Inside a vacuum interrupter, this stem holds the fixed contact and brings 1,250 A out through the lid. Measure from the contact's back face. The contact has a recess 20 mm across and 4 mm deep. The lid is 1.2 mm sheet with a 40 mm hole, its inner face at 118.8 mm. A copper terminal sits on the stem's end at 158 mm, drawn down by an M12 screw in a threaded plug, 17.95 mm across and 25 mm long. The interrupter is sealed in a furnace and must then hold a high vacuum for life. The closed contacts push with 4,050 N along the axis. Yearly need: 1,800.

Current and vacuum choose the material. Oxygen-free copper conducts well and gives off little gas in the furnace.

The stem is 40 mm across, and 39.9 mm above the collar. Where the plug's 18 mm bore hollows it, 1,000 mm² are left, so the density is 1.25 A/mm². The contact force gives only about 4 MPa there.

A spigot 19.9 mm across and 3.8 mm long centres the contact for brazing. A collar 48 mm across and 6 mm thick ends at 118.8 mm; the lid lies on it, which sets its height and gives a flat ring for the braze. The bore is 26 mm deep, so the 25 mm plug sits 1 mm below the end and the terminal bears on copper alone.

Two joints need clearance. A 20 mm spigot would have none in the contact's 20 mm recess, nor a 40 mm stem in the lid's 40 mm hole, and the parts might not go together. So the spigot and the stem above the collar are each 0.1 mm smaller than their holes. A spigot as long as the recess is deep, 4 mm, could meet its floor first; at 3.8 mm it stays 0.2 mm clear, so that the contact seats on the shoulder round it and not on the spigot's end.

All of this is round and is turned from bar. It stays bare copper, so that no plating goes through the furnace.

The part in FreeCAD (millimetres):

```python
"""Fixed stem."""

import FreeCAD as App
import Part
from FreeCAD import Vector

ARM_Z = (415, 815)
TERMINAL_FLAT = 17
GAP = 20
BOTTLE_Z = 480
CERAMIC_LONG = 119
LID = 1.2
LID_HIGH = 20
LID_HOLE = 40
MID_RING = 2
BOTTLE_MID = BOTTLE_Z + LID_HIGH + CERAMIC_LONG + MID_RING / 2
BOTTLE_TOP = 2 * BOTTLE_MID - BOTTLE_Z
CONTACT = 10
STEM_BORE = 18
STEM_BORE_DEEP = 26
FIXED_FACE = BOTTLE_MID + GAP / 2


def stepped(start, *steps, edge=0):
    """A turned piece from z = start through steps (diameter, up to z).

    edge chamfers both ends.
    """
    points, z = [], start
    for d, to in steps:
        points += [(d / 2, z), (d / 2, to)]
        z = to
    if edge:
        r0, r1 = points[0][0], points[-1][0]
        points = [(r0 - edge, start), (r0, start + edge), *points[1:-1], (r1, z - edge), (r1 - edge, z)]
    points = [(0, start), *points, (0, z), (0, start)]
    profile = Part.Face(Part.makePolygon([Vector(r, 0, h) for r, h in points]))
    return profile.revolve(Vector(0, 0, 0), Vector(0, 0, 1), 360)


back = FIXED_FACE + CONTACT
collar, top = BOTTLE_TOP - LID - back, ARM_Z[1] - TERMINAL_FLAT - back
# 0.1 of clearance in the contact's recess and in the lid's hole; the spigot ends 0.2 short of the recess's floor
stem = stepped(-3.8, (19.9, 0), (LID_HOLE, collar - 6), (48, collar), (LID_HOLE - 0.1, top), edge=0.5)
bore = Part.makeCylinder(STEM_BORE / 2, STEM_BORE_DEEP, Vector(0, 0, top - STEM_BORE_DEEP))

result = stem.cut(bore)
Part.show(result)
```
